The main plate of a derailleur's chain cage hangs from the cage shaft and holds two pulleys. From the shaft's axis, x forward and y up, in mm:

- Spring cap on the outboard face: two pegs, 3.5 across and 2.2 high, at (8, 3) and (-8, -3); their distance scatters by 0.07. An M4 countersunk screw enters the shaft from inboard.
- The cap's stop screw, M4, reaches 2 in at (-2.3, -18.6). A spring leg, 1.8 square, reaches 2.3 in at (-10.3, 4).
- Pulley axes at (-21, 1.8) and (-82.5, -90), on M5 bolts. The first bolt comes from inboard into a knurled nut for a 6.5 hole. The second has its countersunk 8.4 head here.
- A second plate, 9 away inboard, is clamped by both bolts.

Loads: 4.7 N m about the shaft, and a 50 N sideways knock at the lower pulley. Weight matters. 100,000 a year.

The knock decides the material: 50 N at 122 mm from the shaft is 6.1 N m of bending. I use 7075-T6 sheet, 2.5 mm thick, with a yield near 500 MPa; 6061 has about 275. The highest stress, at the rear peg hole, is estimated at 350 MPa with the second plate bolted on, and is still to be tested. Alone, this plate would not bear the knock.

A flat blank suits the press: outline, holes and windows are pierced and blanked. Four windows take out weight, with corners of at least 1.5 mm radius against cracks.

The rear peg gets a round hole of 3.55 mm, which sets the plate. The front hole is 0.5 mm longer along the line of the pegs, so the scatter can't stop them going in, yet it still drives.

Countersinks sink the shaft screw on the chain's side and the lower pulley bolt outside. Two long edges have milled bevels of 1.6 mm.

The part in CadQuery (millimetres):

```python
"""Outer plate."""

import math
import cadquery as cq

ROLL = 13
NUT_HOLE_D = 6.5
COIL_R = 10.6
LEG_R = 3
LEG_ANGLE = 130
CAP_PEGS = ((8, 3), (-8, -3))
CAP_PEG_D = 3.5
PEG_HOLE_D, PEG_SLOT = CAP_PEG_D + 0.05, 0.5  # the front peg's hole is so much longer, along the line of the two
STOP_R = 18.7
STOP_ANGLE = 250
OUTER_T = 2.5
PLATE_FACE = -5
TIP_HOLE_D, LEG_HOLE_D, SHAFT_HOLE = 4.4, 2.7, (4.3, 7.6)  # for the stop screw's tip, the spring's leg and a DIN 965 M4 head
OUTER_PLATE = [(-120.5, -89.5, 2), (-124.4, -99, 3), (-94, -117, 10), (-74.5, -104.5, 14), (-74.3, -78.3, 6), (-17.5, -45.8, 50),
               (14.5, -7.5, 14), (14, 14, 13.5), (-29.5, 12, 9), (-29.5, -3, 8), (-24.2, -12, 10), (-23.4, -24, 16), (-39.4, -46.3, 40)]
OUTER_WINDOWS = [[(-118, -92.8, 1.5), (-111.4, -88.8, 1.5), (-110.6, -101.3, 1.5), (-118.6, -96.5, 1.5)],
                 [(-86.3, -81.5, 1.6), (-92.6, -79, 4), (-106.8, -87, 4), (-107.3, -102.5, 17), (-91, -110, 4), (-80.5, -103, 2),
                  (-81, -98.4, 2), (-92, -96.5, 8), (-91.3, -85, 4)],
                 [(-19.8, -26.5, 1.5), (-9.5, -30.7, 1.5), (-17.5, -40, 30), (-35.8, -50.6, 1.5)],
                 [(-16.4, -13, 2), (-17.1, -23.6, 1.5), (-9, -27, 1.5), (-6.8, -23, 2), (-9, -15, 2)]]
BEVEL, BEVEL_OFF = 1.6, 0.8  # the bevels are milled, with round run-outs
BEVELS = [[(-71.7, -77.7), (-17, -46.4, 50.8), (2.8, -22.7)], [(-49.8, -50.7), (-120.9, -88.8)]]  # BEVEL_OFF outside the long edges
PULLEYS = ((-21, 1.8), (-82.5, -90))
AXLE_HEAD_D = 8.4
AXLE_HOLE_D = 5.5


def turned(x, y, angle):
    """The point turned about the origin."""
    c, s = math.cos(math.radians(angle)), math.sin(math.radians(angle))
    return x * c - y * s, x * s + y * c


STOP_AT = turned(STOP_R, 0, STOP_ANGLE)
LEG_AT = turned(COIL_R, LEG_R, LEG_ANGLE)
PLATE_HOLES = [(turned(*STOP_AT, ROLL), TIP_HOLE_D), (turned(*LEG_AT, ROLL), LEG_HOLE_D), (CAP_PEGS[1], PEG_HOLE_D)]


def rounding(before, corner, after):
    """The two ends of the arc that rounds a corner (x, y, radius)."""
    at = cq.Vector(*corner[:2])
    back = (cq.Vector(*before[:2]) - at).normalized()
    ahead = (cq.Vector(*after[:2]) - at).normalized()
    reach = corner[2] / math.tan(back.getAngle(ahead) / 2)
    return at + back * reach, at + ahead * reach


def joined(legs, z):
    """A closed wire of straight legs, joined by tangent arcs."""
    wire = cq.Workplane("XY", origin=(0, 0, z)).moveTo(legs[0][0].x, legs[0][0].y)
    for (_, end), (start, _) in zip(legs, legs[1:] + legs[:1]):
        wire = wire.lineTo(end.x, end.y).tangentArcPoint((start.x, start.y), relative=False)
    return wire.close()


def outline(corners, z):
    """A closed wire from rounded corners."""
    arcs = [rounding(corners[i - 1], corner, corners[(i + 1) % len(corners)]) for i, corner in enumerate(corners)]
    return joined([(a[1], b[0]) for a, b in zip(arcs, arcs[1:] + arcs[:1])], z)


def bevel_slot(corners, radius, z):
    """A round-ended slot along a line, or along two lines with a rounded corner."""
    first, last = cq.Vector(*corners[0][:2]), cq.Vector(*corners[-1][:2])
    if len(corners) > 2:
        start, end = rounding(*corners)
        path = [(first, start), (end, last)]
    else:
        path = [(first, last)]
    legs = []
    for a, b in path + [(b, a) for a, b in reversed(path)]:
        along = (b - a).normalized()
        side = cq.Vector(along.y, -along.x) * radius
        legs.append((a + side, b + side))
    return joined(legs, z)


inside = PLATE_FACE - OUTER_T
top = cq.Workplane("XY", origin=(0, 0, PLATE_FACE))
bottom = cq.Workplane(cq.Plane(origin=(0, 0, inside), xDir=(1, 0, 0), normal=(0, 0, -1)))

plate = outline(OUTER_PLATE, inside).extrude(OUTER_T)
for window in OUTER_WINDOWS:
    plate = plate.cut(outline(window, inside).extrude(OUTER_T))
peg_angle = math.degrees(math.atan2(CAP_PEGS[0][1], CAP_PEGS[0][0]))
plate = (
    plate.copyWorkplane(top)
    .pushPoints([CAP_PEGS[0]])
    .slot2D(PEG_SLOT + PEG_HOLE_D, PEG_HOLE_D, peg_angle)
    .cutThruAll()
)
plate = plate.copyWorkplane(top).pushPoints([PULLEYS[0]]).hole(NUT_HOLE_D)
for at, d in PLATE_HOLES:
    plate = plate.copyWorkplane(top).pushPoints([at]).hole(d)
plate = plate.copyWorkplane(top).pushPoints([PULLEYS[1]]).cskHole(AXLE_HOLE_D, AXLE_HEAD_D, 90)
plate = plate.copyWorkplane(bottom).cskHole(SHAFT_HOLE[0], SHAFT_HOLE[1], 90)
for corners in BEVELS:
    plate = plate.cut(bevel_slot(corners, BEVEL + BEVEL_OFF, PLATE_FACE).extrude(-BEVEL - 0.4, taper=45))

result = plate
```
